- The lower run of a stair climber's track slides on this part while step edges press up from below.
- Datum: the drive wheel's axle; sizes run rearwards and down.
- Track: 50 mm wide, with nylon-faced teeth at 20 mm pitch, each 6.5 mm wide at the tip. The tips run 50.9 mm below the axle. From 935 mm back they turn up on a radius of 73.6 mm to a 45° rise.
- Backing: 4 mm steel, 65 mm wide, 8 mm above the tooth tips. It runs from 50 mm back to 100 mm up the rise, and may be drilled and tapped. On both straights its edges are turned down 12 mm, with 49 mm of flat underside between the bends.
- Wheels: the drive wheel with its flanges reaches 41 mm back at the level of the backing's underside. The idler's axle is about 163 mm up the rise.
- Between wheel and support, a step edge may push the belt up an estimated 6 to 7 mm.
- Load: 920 N through one edge at 6.5 m/min; friction no more than 0.2.
- 600 a year, indoors.

Nylon teeth on acetal slide dry with low friction. If one tooth takes the whole 920 N, the pressure is 920 / (6.5 × 48) = 3 MPa.

The strip is 48 mm wide and 8 mm thick, filling the space between backing and teeth. It is over a metre long, and 600 a year don't pay for a mould of that size. It is laser-cut from sheet, its end bevels and countersinks are machined, and it is bent hot over a form to the track's own curve.

It starts 43 mm behind the axle and ends 115 mm up the rise, overhanging the backing at both ends to shorten the unsupported belt. There the teeth can arrive up to 7 mm high and would butt against a square end. Both ends are therefore bevelled 7 mm over 18 mm, which leaves a 1 mm nose.

Seven M4 countersunk screws hold it, five on the flat and two on the rise, with their heads flush in the sliding face.

The model, in FreeCAD:

```python
"""Slide strip.

y runs rearwards from the drive wheel's axle, z up from the flat run's sliding face, 50.9 below that axle.
"""

import math
import FreeCAD as App
import Part
from FreeCAD import Vector


def sin(degrees):
    return math.sin(math.radians(degrees))


def cos(degrees):
    return math.cos(math.radians(degrees))


def polar(radius, degrees, centre=Vector(0, 0, 0)):
    return centre + Vector(0, radius * cos(degrees), radius * sin(degrees))


CLEAR = {3: 3.4, 4: 4.5, 5: 5.5, 6: 6.6, 8: 9, 10: 10.5, 12: 12.5}
TOOTH_PITCH = 20
TOOTH_H = 5
BAND_IN = 1.4
WHEEL_TEETH = 18
PITCH_R = WHEEL_TEETH * TOOTH_PITCH / (2 * math.pi)
CORNER_Y, CORNER_R, RISE = 935, 80, 45  # where the lower run turns up
CORNER = (CORNER_Y, CORNER_R - PITCH_R)
STRIP_W, STRIP_T = 48, 8
STRIP_FRONT, STRIP_REAR, STRIP_BEVEL_L, STRIP_BEVEL_H = 43, 115, 18, 7
STRIP_Z = -PITCH_R + BAND_IN + TOOTH_H
STRIP_SCREWS, REAR_STRIP_SCREWS = (90, 295, 500, 705, 910), (30, 80)


def countersunk(size, depth, point, direction):
    """A clearance hole with the seat of an ISO 10642 head."""
    hole_r, head_r = CLEAR[size] / 2, 1.12 * size + 0.15
    hole = Part.makeCylinder(hole_r, depth, point, direction)
    seat = Part.makeCone(head_r, hole_r, head_r - hole_r, point, direction)
    return hole.fuse(seat)


STRIP_R = CORNER[1] - STRIP_Z
STRIP_KINK = Vector(0, CORNER_Y + STRIP_R * sin(RISE / 2) / cos(RISE / 2), 0)


def on_rise(s, up=0):
    """The point s along the strip's rising run and `up` over its sliding face."""
    return polar(up, RISE + 90, polar(STRIP_KINK.y - CORNER_Y + s, RISE, STRIP_KINK))


def bent_strip():
    """The bent strip with both ends of its sliding face bevelled."""
    centre = Vector(0, CORNER_Y, STRIP_R)
    bend_start, bend_end = Vector(0, CORNER_Y, 0), on_rise(0)
    top_start, top_end = Vector(0, CORNER_Y, STRIP_T), on_rise(0, STRIP_T)
    front = Vector(0, STRIP_FRONT + STRIP_BEVEL_L, 0)
    lower = Part.Arc(bend_start, polar(STRIP_R, RISE / 2 - 90, centre), bend_end)
    upper = Part.Arc(top_end, polar(STRIP_R - STRIP_T, RISE / 2 - 90, centre), top_start)
    rear_end = Part.makePolygon([
        bend_end,
        on_rise(STRIP_REAR - STRIP_BEVEL_L),
        on_rise(STRIP_REAR, STRIP_BEVEL_H),
        on_rise(STRIP_REAR, STRIP_T),
        top_end,
    ])
    front_end = Part.makePolygon([
        top_start,
        Vector(0, STRIP_FRONT, STRIP_T),
        Vector(0, STRIP_FRONT, STRIP_BEVEL_H),
        front,
        bend_start,
    ])
    section = Part.Face(Part.Wire([lower.toShape()] + rear_end.Edges + [upper.toShape()] + front_end.Edges))
    section.translate(Vector(-STRIP_W / 2, 0, 0))
    return section.extrude(Vector(STRIP_W, 0, 0))


def make_slide_strip():
    strip = bent_strip()
    for y in STRIP_SCREWS:
        strip = strip.cut(countersunk(4, STRIP_T, Vector(0, y, 0), Vector(0, 0, 1)))
    for s in REAR_STRIP_SCREWS:
        strip = strip.cut(countersunk(4, STRIP_T, on_rise(s), polar(1, RISE + 90)))
    return strip


result = make_slide_strip()
Part.show(result)
```
